Needed: the rear end frame of a servo motor, 1,500 a year. It holds the bearing that locates the rotor, and carries a brake, an encoder and two connectors. Distances run forward from the joint with the rear cover; Y is up.

- Cover: spigot Ø101.94 × 5, O-ring of 1.5 mm cord around it, four M4 on an 83 mm square.
- Motor housing: 116 mm square, face at 30, bore Ø105; M5 tie screws at (±52.5, ±26), dowel Ø4 at (24, -53).
- Bearing Ø47 × 14, from 23 to 37.
- Brake: Ø82, rear face at 38.5, with a Ø46.9 register back to 37 that must press the bearing's outer ring. Four M5 screws on Ø66 at 45°. Torque 15 Nm.
- Encoder: seat at 20, two M3 on Ø66, level with the axis.
- Earth screw M4.
- Connectors on top at 15, 30 mm to each side: four M3 on a 21 mm square, Ø14 lead passage.
- Lead ducts, 5.5 mm thick, pass at radius 45 between 14° and 118°, counted from X toward Y.

Brake, bearing and encoder all hang on one hub, so that hub sets the shape. The shield is cast in aluminium A356 in a metal mould. Spigot, brake face and bearing seat are turned in one chucking, which keeps them true to each other.

The Ø47 seat ends in a 3 mm lip of Ø41 bore. The hub's front face lies at 38.2, 0.3 mm short of the brake. The brake screws therefore pull the register onto the bearing ring, not the brake onto the shield, and the bearing is clamped without an extra ring.

A 6 mm web joins hub and rim. An arc-shaped window, 8.5 mm wide, lets the ducts through. Behind the web, a well tapering from Ø100 to Ø98.5 gives room for plugs and draws off its core.

The Ø14 passages run 30 mm down from the top into this well. The tie screws' heads sink 5.5 mm, below the cover joint.

CAD program (CadQuery, mm):

```python
"""Rear shield."""

from math import atan2, cos, degrees, radians, sin, tan
import cadquery as cq

SLIP = 0.06
SNUG = 0.02
GLAND_DEPTH = 1.2
GLAND_WIDTH = 2
PITCH = {3: 0.5, 4: 0.7, 5: 0.8, 8: 1.25, 12: 1.75}
CLEAR = {3: 3.4, 4: 4.5, 5: 5.5, 8: 9, 10: 11, 12: 13.5}
REAR_L = 30
HOUSING_L = 224
FRONT_L = 19
X_HOUSING = -FRONT_L - HOUSING_L
X_REAR = X_HOUSING - REAR_L
BODY = 116
BODY_CORNER = 13
BLEND = 3
TIES = [(sx * 52.5, sy * 26) for sx in (1, -1) for sy in (1, -1)]
TIE_SINK_D = 9.5
TIE_SINK = 5.5
TIE_NOTCH = 6
DOWEL_D = 4
DOWEL_HOLE = 6
DOWEL_AT = (24, -53)
DOWEL_SLOT = (5, DOWEL_D + SLIP)  # length and width of the slot that a dowel's free end stands in
REAR_SPIGOT = 105
COVER_SPIGOT = 102
SPIGOT_L = 5
ROUND_BODY = 160  # a circle that holds the square once its corners are cut off
B6204 = (20, 47, 14)
X_REAR_BEARING = -250
BRAKE_D = 82
X_BRAKE_HUB = X_REAR_BEARING + B6204[2]
X_BRAKE = X_BRAKE_HUB + 1.5
BRAKE_STAND_OFF = 0.3
HUB_PCD = 66
X_ENCODER = -253
PLUG_Y = 30
X_PLUG = -258
PLUG_SCREWS = 21
LEAD_HOLE = 14


def polar(radius, angle):
    return radius * cos(radians(angle)), radius * sin(radians(angle))


def circle_of(pcd, count, start=0):
    return [polar(pcd / 2, start + 360 * k / count) for k in range(count)]


def square_of(side):
    return [(sx * side / 2, sy * side / 2) for sx, sy in ((1, 1), (-1, 1), (-1, -1), (1, -1))]


def turned(contour):
    """A solid turned about Z from a closed contour of diameters and heights."""
    points = [(d / 2, z) for d, z in contour]
    return cq.Workplane("XZ").polyline(points).close().revolve(360, (0, 0, 0), (0, 1, 0))


def rims(*places):
    """A filter for the circular edges with the given diameters and heights."""
    return lambda e: e.geomType() == "CIRCLE" and any(
        abs(e.radius() - d / 2) < 1e-3 and abs(e.Center().z - z) < 1e-3 for d, z in places
    )


def tapped(points, d, depth):
    """Blind threads along the workplane's normal; the tap drill goes two pitches deeper."""
    core, drilled = d - PITCH[d], depth + 2 * PITCH[d]
    tip = drilled + core / 2 / tan(radians(70))
    thread = turned([(0, 0), (d, 0), (d, depth), (core, depth), (core, drilled), (0, tip)]).val()
    return points.eachpoint(lambda place: thread.moved(place), True)


COVER_SCREWS, COVER_THREAD, HUB_FACE, BRAKE_FACE, WEB = 83, 9.5, X_ENCODER - X_REAR, X_BRAKE - BRAKE_STAND_OFF - X_REAR, 29
WINDOW_R, WINDOW_W, WINDOW_FROM, WINDOW_ARC, PLUG_THREAD, EARTH_THREAD = 44.75, 8.5, 14, 104, 6, 8.5
REAR_OUTSIDE = [(ROUND_BODY, 0), (ROUND_BODY, REAR_L), (REAR_SPIGOT + SNUG, REAR_L), (REAR_SPIGOT + SNUG, REAR_L + SPIGOT_L),
                (BRAKE_D - 2, REAR_L + SPIGOT_L), (BRAKE_D - 2, BRAKE_FACE)]
REAR_SEAT = [(COVER_SPIGOT + 2 * GLAND_WIDTH, 0), (COVER_SPIGOT + 2 * GLAND_WIDTH, GLAND_DEPTH), (COVER_SPIGOT, GLAND_DEPTH),
             (COVER_SPIGOT, SPIGOT_L + 1)]
REAR_WELL = [(100, SPIGOT_L + 1), (98.5, WEB), (80, WEB), (78, HUB_FACE)]
REAR_BORE = [(41, HUB_FACE), (41, X_REAR_BEARING - X_REAR), (B6204[1], X_REAR_BEARING - X_REAR), (B6204[1], BRAKE_FACE)]
LEAD_HOLE_DEPTH = 30

shield = (
    turned(REAR_OUTSIDE + list(reversed(REAR_SEAT + REAR_WELL + REAR_BORE)))
    .edges()
    .filter(rims((REAR_SPIGOT + SNUG, REAR_L + SPIGOT_L), (BRAKE_D - 2, BRAKE_FACE), (B6204[1], BRAKE_FACE)))
    .chamfer(0.5)
    .edges()
    .filter(rims((COVER_SPIGOT, GLAND_DEPTH), (41, HUB_FACE)))
    .chamfer(0.3)
    .edges()
    .filter(rims((98.5, WEB), (80, WEB)))
    .fillet(2)
)

# A square with its corners cut off and the edges blended.
octagon = (
    cq.Workplane("XY")
    .rect(BODY, BODY)
    .extrude(BRAKE_FACE)
    .edges("|Z")
    .chamfer(BODY_CORNER)
    .edges("|Z")
    .fillet(BLEND)
)
shield = shield.intersect(octagon)

tie_holes = cq.Workplane("XY").pushPoints(TIES).circle(CLEAR[5] / 2).extrude(BRAKE_FACE)
tie_sinks = cq.Workplane("XY").pushPoints(TIES).circle(TIE_SINK_D / 2).extrude(TIE_SINK)
tie_notches = (
    cq.Workplane("XY")
    .pushPoints([(x / abs(x) * BODY / 2, y) for x, y in TIES])
    .rect(2 * (BODY / 2 - TIES[0][0]), TIE_NOTCH)
    .extrude(TIE_SINK)
)
shield = shield.cut(tie_holes).cut(tie_sinks).cut(tie_notches)

inner, outer = WINDOW_R - WINDOW_W / 2, WINDOW_R + WINDOW_W / 2
window_mid, window_to = WINDOW_FROM + WINDOW_ARC / 2, WINDOW_FROM + WINDOW_ARC
window = (
    cq.Workplane("XY", origin=(0, 0, WEB - 3))
    .moveTo(*polar(inner, WINDOW_FROM))
    .threePointArc(polar(inner, window_mid), polar(inner, window_to))
    .tangentArcPoint(polar(outer, window_to), relative=False)
    .threePointArc(polar(outer, window_mid), polar(outer, WINDOW_FROM))
    .tangentArcPoint(polar(inner, WINDOW_FROM), relative=False)
    .close()
    .extrude(REAR_L)
)
shield = shield.cut(window)

hub_holes = cq.Workplane("XY").pushPoints(circle_of(HUB_PCD, 4, 45)).circle(CLEAR[5] / 2).extrude(BRAKE_FACE)
shield = shield.cut(hub_holes)

hub_face = cq.Workplane("XY", origin=(0, 0, HUB_FACE))
shield = (
    shield
    .cut(tapped(cq.Workplane("XY").pushPoints(square_of(COVER_SCREWS)), 4, COVER_THREAD))
    .cut(tapped(hub_face.pushPoints(circle_of(HUB_PCD, 2)), 3, EARTH_THREAD))
    .cut(tapped(hub_face.pushPoints([(0, HUB_PCD / 2)]), 4, EARTH_THREAD))
)

# A slot that points at the axis: the spigot alone centres the joint, and the dowel only clocks it.
dowel_slot = (
    cq.Workplane("XY", origin=(0, 0, REAR_L))
    .pushPoints([DOWEL_AT])
    .slot2D(*DOWEL_SLOT, degrees(atan2(DOWEL_AT[1], DOWEL_AT[0])))
    .extrude(-DOWEL_HOLE)
)
shield = shield.cut(dowel_slot)

plug_face = cq.Workplane("XZ", origin=(0, BODY / 2, X_PLUG - X_REAR))
lead_holes = plug_face.pushPoints([(PLUG_Y, 0), (-PLUG_Y, 0)]).circle(LEAD_HOLE / 2).extrude(LEAD_HOLE_DEPTH)
plug_screws = [(x + dx, dz) for x in (PLUG_Y, -PLUG_Y) for dx, dz in square_of(PLUG_SCREWS)]
shield = shield.cut(lead_holes).cut(tapped(plug_face.pushPoints(plug_screws), 3, PLUG_THREAD))

result = shield
```
